A small drone flies indoors among walls and furniture. This piece guards its rear right propeller. Measure from the rotor axis and the guard's underside; x points away from the body, y forward.

- Blades sweep a radius of 74.6 mm, with tips at height 7 to 9.
- The body wall stands at x = -79.5. Its roof edge overhangs the guard at height 11.3.
- Two ledges on the wall carry the guard from below, with M2.5 screws coming up at (-75.5, 27.5) and (-75.5, 62).
- A tapered peg, 4.7 mm and 2.5 long, leaves the wall at y = 35, height 5.5.
- Supports at (82, 0) and (0, -82) take M3 screws through glued sleeves, 4.5 mm, 11 long, with a 6 x 1 flange at the bottom.
- The front guard meets it on a flat at y = 81. An M2 countersunk screw joins them at x = 0, height 5.5.
- Wall touches reach 0.7 J. Range: -29 to +49 °C.
- Yearly need: 300.

The ledges lie well forward of the rotor axis, so the band alone can't reach both. A web does: a 4 mm rail along the body wall and a 7.5 mm bar across to the band, with a three-cornered window between them to save mass. The inserts sit where the rail meets the band and the bar, because there is material round them. The window's corners have a 3 mm radius for the ball mill.

I mill the ring from PA6-GF30, since only 4.9 mm lie between the brief's blades and the wall and a softer nylon would bend into the blades sooner. The bore radius is 77 mm, a gap of 2.4 to those blades, and of 7 to the smaller propeller that I ask for below. Away from the flats, the band bellies from 2.2 to 4.2 mm at mid-height.

A slot 4 mm wide and 9 deep lightens the bar from below. The joint screw's head is sunk flush with the bore.

By estimate the band touches the blades of the brief's 149 mm propeller at about 0.15 J, so with that propeller the 0.7 J case is not met. At the same stiffness the energy grows with the square of the gap, so 0.7 J needs 2.4 x √(0.7 / 0.15) = 5.2 mm. A wider bore can't give that: its radius would be 74.6 + 5.2 = 79.8 mm, past the body wall. So I ask the propellers' designer for 140 mm (5.5 inch) ones on all four motors. They sweep 70 mm and leave a gap of 7 in this ring, enough for 0.15 x (7 / 2.4)² = 1.3 J, but have to turn about 13% faster in hover and take about 6% more power. The ring suits them with its bore at 77 mm; the 0.7 J case hangs on their being fitted.

CAD program (CadQuery, mm):

```python
"""Rear ring right."""

import cadquery as cq

ROTOR_X, ROTOR_Y = 106.5, 81
SUNK_HEADS = {2: (4.48, 1.3), 2.5: (5.6, 1.5)}  # ISO 10642: head diameter, key
COUNTERSINK_OVER = 2.5  # a countersink's cone runs on so far over the head
INSERT_L = {2: 3, 2.5: 3.5, 3: 4, 4: 6}  # heat-set inserts; their hole is 1 over the thread
CLEAR = {2: 2.4, 2.5: 2.9, 3: 3.4, 4: 4.5}
PLAY, LEAD_IN = 0.3, 0.3  # the peg hole's extra depth, and the chamfer at the mouth of a seat
GLUE_GAP = 0.1
RING_BORE_R, RING_R, RING_BELLY, RING_H = 77, 79.2, 2, 11  # the bore leaves 7 round a 140 mm propeller
EYE_R, EYE_D, EYE_BLEND = 82, 9, 7
EYE_SLEEVE_D, EYE_FLANGE_D, EYE_FLANGE_T = 4.5, 6, 1  # a ring lies on its sleeves' flanges, which are sunk in its underside
EYE_HOLE, EYE_SEAT = EYE_SLEEVE_D + 2 * GLUE_GAP, EYE_FLANGE_D + 2 * GLUE_GAP
REAR_BAR_Y, BAR_BLEND = (-22.5, -15), 30
BAR_SLOT_X, BAR_SLOT_W, BAR_SLOT_DEEP = (37, 54), 4, 9  # from below, for weight
WEB_RAIL_W, WEB_CORNER_R = 4, 3  # the corners take a ball mill
LEDGE_X = 31
LEDGE_Y = (-53.5, -19)
PEG_HOLE, PEG_L, PEG_Y = 5, 2.5, -46  # the rear body's pegs locate the rings
JOINT_HEAD = 3.95  # the screw between front and rear ring
BODY_X = 27
SIDES = (-1, 1)

RING_EYES = [(EYE_R, 0), (0, -EYE_R)]
RING_INSERTS = [(LEDGE_X - ROTOR_X, y + ROTOR_Y) for y in LEDGE_Y]


def lead_in(start, way, d, size=LEAD_IN):
    return cq.Solid.makeCone(d / 2 + size, d / 2, size, cq.Vector(*start), cq.Vector(*way))


def ring_plan(swell):
    """A right ring about its rotor axis, with the band and bar swollen by that much."""
    r, inner = RING_R + swell, BODY_X - ROTOR_X - 2 * RING_BELLY
    front = REAR_BAR_Y[1] + ROTOR_Y + swell
    bar_corner = (-((r * r - front * front) ** 0.5), front, 0)
    return (
        cq.Sketch()
        .circle(r)
        .push(RING_EYES)
        .circle(EYE_D / 2)
        .reset()
        .clean()
        .vertices()
        .fillet(EYE_BLEND)
        .reset()
        .polygon([(inner, 0), (0, 0), (0, front), (inner, front), (inner, 0)])
        .clean()
        .vertices(cq.selectors.NearestToPointSelector(bar_corner))
        .fillet(BAR_BLEND)
        .reset()
    )


def window_plan(swell):
    """The three-cornered opening in a rear ring's web."""
    left, front = BODY_X + WEB_RAIL_W - ROTOR_X, REAR_BAR_Y[0] + ROTOR_Y - swell
    return (
        cq.Sketch()
        .polygon([(left, 0), (0, 0), (0, front), (left, front), (left, 0)])
        .circle(RING_R + swell, mode="s")
        .vertices()
        .fillet(WEB_CORNER_R)
        .reset()
    )


def loft_plans(plan, levels):
    wires = [plan(swell).faces().val().outerWire().moved(cq.Location((0, 0, z))) for z, swell in levels]
    return cq.Workplane(obj=cq.Solid.makeLoft(wires))


def ring_blank():
    """A right ring's outside."""
    blank = cq.Workplane()
    for half in SIDES:
        levels = [(RING_H * (1 + half * u) / 2, RING_BELLY * (1 - u * u)) for u in (0, 0.5, 1)]
        blank = blank.union(loft_plans(ring_plan, levels)).cut(loft_plans(window_plan, levels))
    # a flat against the body and one against the other ring
    body_flat = cq.Workplane(origin=(BODY_X - ROTOR_X - RING_H / 2, 0, 0)).box(RING_H, 2 * ROTOR_X, 4 * RING_H)
    joint_flat = cq.Workplane(origin=(0, ROTOR_Y + RING_H / 2, 0)).box(2 * RING_H, RING_H, 4 * RING_H)
    return blank.cut(body_flat).cut(joint_flat)


def make_rear_ring_right():
    ring = ring_blank().pushPoints([(0, 0)]).circle(RING_BORE_R).cutBlind(RING_H)

    # a sleeve in each eye takes the screw's clamping force
    ring = ring.pushPoints(RING_EYES).circle(EYE_HOLE / 2).cutBlind(RING_H)
    ring = ring.pushPoints(RING_EYES).circle(EYE_SEAT / 2).cutBlind(EYE_FLANGE_T)
    for eye in RING_EYES:
        ring = ring.cut(lead_in((*eye, 0), (0, 0, 1), EYE_SEAT))

    slot_middle = (sum(BAR_SLOT_X) / 2 - ROTOR_X, sum(REAR_BAR_Y) / 2 + ROTOR_Y)
    slot_length = BAR_SLOT_X[1] - BAR_SLOT_X[0] + BAR_SLOT_W
    ring = ring.pushPoints([slot_middle]).slot2D(slot_length, BAR_SLOT_W).cutBlind(BAR_SLOT_DEEP)

    peg_hole = (
        cq.Workplane("YZ", origin=(BODY_X - ROTOR_X, PEG_Y + ROTOR_Y, RING_H / 2))
        .circle(PEG_HOLE / 2)
        .extrude(PEG_L + PLAY)
    )
    ring = ring.cut(peg_hole)

    # the countersunk joint screw, flush with the bore
    head_y = ROTOR_Y - JOINT_HEAD
    countersink = lead_in(
        (0, head_y - COUNTERSINK_OVER, RING_H / 2),
        (0, 1, 0),
        CLEAR[2],
        (SUNK_HEADS[2][0] - CLEAR[2]) / 2 + COUNTERSINK_OVER,
    )
    screw_hole = cq.Workplane("ZX", origin=(0, head_y, RING_H / 2)).circle(CLEAR[2] / 2).extrude(RING_H / 2)
    ring = ring.cut(countersink).cut(screw_hole)

    # the seats of the heat-set inserts, and room for the screws' tips behind them
    thread, beyond = 2.5, 2
    for seat in RING_INSERTS:
        ring = ring.cut(lead_in((*seat, 0), (0, 0, 1), thread + 1))
    ring = ring.pushPoints(RING_INSERTS).circle((thread + 1) / 2).cutBlind(INSERT_L[thread])
    ring = ring.pushPoints(RING_INSERTS).circle((thread + 0.4) / 2).cutBlind(INSERT_L[thread] + beyond)
    return ring


result = make_rear_ring_right()
```
